- Fixed stop on the pedestal of a SCARA robot arm. It catches the shoulder joint when the arm overruns at full speed, from either side.
- Stands on a flat face (height 0) behind the shoulder axis; the face ends 95 mm behind that axis.
- The face has two M8 threads at radius 82 mm, 8.5° either side of the rear centre line, and a reamed 10 mm hole at radius 82 mm on that line. All go through 16 mm of metal.
- In front stands a fixed cylinder of radius 69 mm. The turning arm passes 38 mm above the face.
- What strikes it: polyurethane pads, 25 mm in diameter, chamfered 1.5 mm at the end to a face 22 mm across, axis 85 mm from the shoulder axis and 24.5 mm up. First touch is at radius 74 mm, 17.3° either side of the line, with the pad's face along that radius. The arm then turns up to 25° further.
- Force: up to 9 kN.
- 500 a year, indoors.

First touch fixes the width: 74 × sin 17.3° = 22 mm either side, so the block is 44 mm wide. Its two ends are parallel. The pad arrives 17° out of square and comes square late in its stroke, when it presses hardest.

The block is 36 mm high, which covers the whole pad face and leaves 2 mm under the arm. The front is hollowed to radius 70.5 mm, 1.5 mm clear of the cylinder.

Two M8 screws at about 16 kN each hold 4.8 kN by friction, too little for 9 kN. A 10 mm dowel, pressed 14 mm into the block, can take it all at 9,000 / 78.5 = 115 MPa. The blow also tips the block with 9 kN × 24.5 mm = 220 N m; the screws resist with about 700 N m about the far edge.

Mild steel S235 is strong enough and cheap to mill from bar. The screw heads are sunk 10 mm, and the block is blackened.

The model, in build123d:

```python
"""Stop block."""

import math
from typing import NamedTuple
from build123d import *

UP, DOWN = (0, 0, 1), (0, 0, -1)
CLEAR = {3: 3.4, 4: 4.5, 5: 5.5, 6: 6.6, 8: 9, 10: 11}
HEAD_BORE = {4: 8, 5: 10, 6: 11, 8: 15, 10: 17.5}
DRILL_POINT = 140
REAM_STOCK = 0.2
PRESS = -0.02


class Holes(NamedTuple):
    """Like holes: their mouths, the way they are drilled, and their sizes."""
    points: list
    way: tuple
    d: float
    depth: float
    through: bool = True
    pitch: float = 0
    bore: tuple = (0, 0)
    sink: float = 0
    ream: bool = False
    point: float = DRILL_POINT

    @property
    def drill_d(self):
        return round(self.d - self.pitch - REAM_STOCK * self.ream, 1)

    @property
    def drill_depth(self):
        return self.depth if self.through else self.depth + (0.6 if self.ream else math.ceil(3 * self.pitch) or 1)


def passing(size, points, way, depth, sunk=0):
    """Clearance holes, counterbored to the depth sunk."""
    return Holes(points, way, CLEAR[size], depth, bore=(HEAD_BORE[size], sunk) if sunk else (0, 0))


def reamed(d, points, way, depth, through=False):
    return Holes(points, way, d, depth, through, ream=True)


def polar(r, angle):
    return r * math.cos(math.radians(angle)), r * math.sin(math.radians(angle))


def pairs(*points):
    """Each point and its mirror image across the middle plane."""
    return [(x, side * y) for x, y in points for side in (1, -1)]


def at_z(z, points):
    return [(x, y, z) for x, y in points]


def mouths(holes, sunk=0):
    """A place at each hole, with z pointing out of it."""
    way = Vector(holes.way)
    return [Plane(Vector(p) + way * sunk, z_dir=-way).location for p in holes.points]


def chamfered(profile):
    """The (r, z) corners of a turned profile; a third number is that corner's chamfer."""
    corners = []
    for k, (r, z, *size) in enumerate(profile):
        if not size:
            corners.append((r, z))
            continue
        for other in (profile[k - 1], profile[(k + 1) % len(profile)]):
            step = size[0] / math.dist((r, z), other[:2])
            corners.append((r + (other[0] - r) * step, z + (other[1] - z) * step))
    return [p for p, before in zip(corners, [corners[-1], *corners]) if math.dist(p, before) > 1e-6]


def section(profile):
    with BuildSketch(Plane.XZ) as half:
        with BuildLine():
            Polyline(chamfered(profile), close=True)
        make_face()
    return half.sketch


def cutter(profile):
    with BuildPart(mode=Mode.PRIVATE) as tool:
        revolve(section(profile), Axis.Z)
    return tool.part


def drill(*patterns):
    """Cuts hole patterns from the piece that is being built."""
    for h in patterns:
        r, (bore_d, bore_depth) = h.d / 2, h.bore
        if bore_d:
            wall = [(bore_d / 2, 0), (bore_d / 2, -bore_depth), (r, -bore_depth)]
        else:
            wall = [(h.sink / 2, 0), (r, r - h.sink / 2)] if h.sink else [(r, 0)]
        wall = [(0, 0.5), (wall[0][0], 0.5), *wall[bool(bore_d) or not h.sink:]]
        if h.through:
            wall += [(r, -h.depth - 0.5), (0, -h.depth - 0.5)]
        else:
            core = h.drill_d / 2
            wall += [(r, -h.depth), (core, -h.depth)] if h.pitch or h.ream else []
            wall += [(core, -h.drill_depth), (0, -h.drill_depth - core / slope(h.point / 2))]
        tool = cutter(wall)
        with Locations(*mouths(h)):
            add(tool, mode=Mode.SUBTRACT)


def slope(angle):
    return math.tan(math.radians(angle))


COLUMN_D = 138
HOUSING_X = -95
STOP_R, STOP_DOWEL, STOP_DOWEL_DEPTH = 82, 10, 14
STOP_BOLTS, STOP_DOWEL_AT = pairs(polar(-STOP_R, 8.5)), [(-STOP_R, 0)]
STOP_INNER_R, STOP_W = COLUMN_D / 2 + 1.5, 44
STOP_H = 36  # it reaches up behind the whole of a pad's face
STOP_BLOCK_BOLTS = passing(8, at_z(STOP_H, STOP_BOLTS), DOWN, STOP_H, sunk=10)
STOP_BLOCK_DOWEL = reamed(STOP_DOWEL + PRESS, at_z(0, STOP_DOWEL_AT), UP, STOP_DOWEL_DEPTH)


def stop_block_outline():
    with BuildSketch(mode=Mode.PRIVATE) as outline:
        Rectangle(-HOUSING_X, STOP_W, align=(Align.MAX, Align.CENTER))
        Circle(STOP_INNER_R, mode=Mode.SUBTRACT)
        fillet(outline.vertices(), 1)
    return outline.sketch


with BuildPart() as stop:
    extrude(stop_block_outline(), STOP_H)
    drill(STOP_BLOCK_BOLTS, STOP_BLOCK_DOWEL)

result = stop.part
```
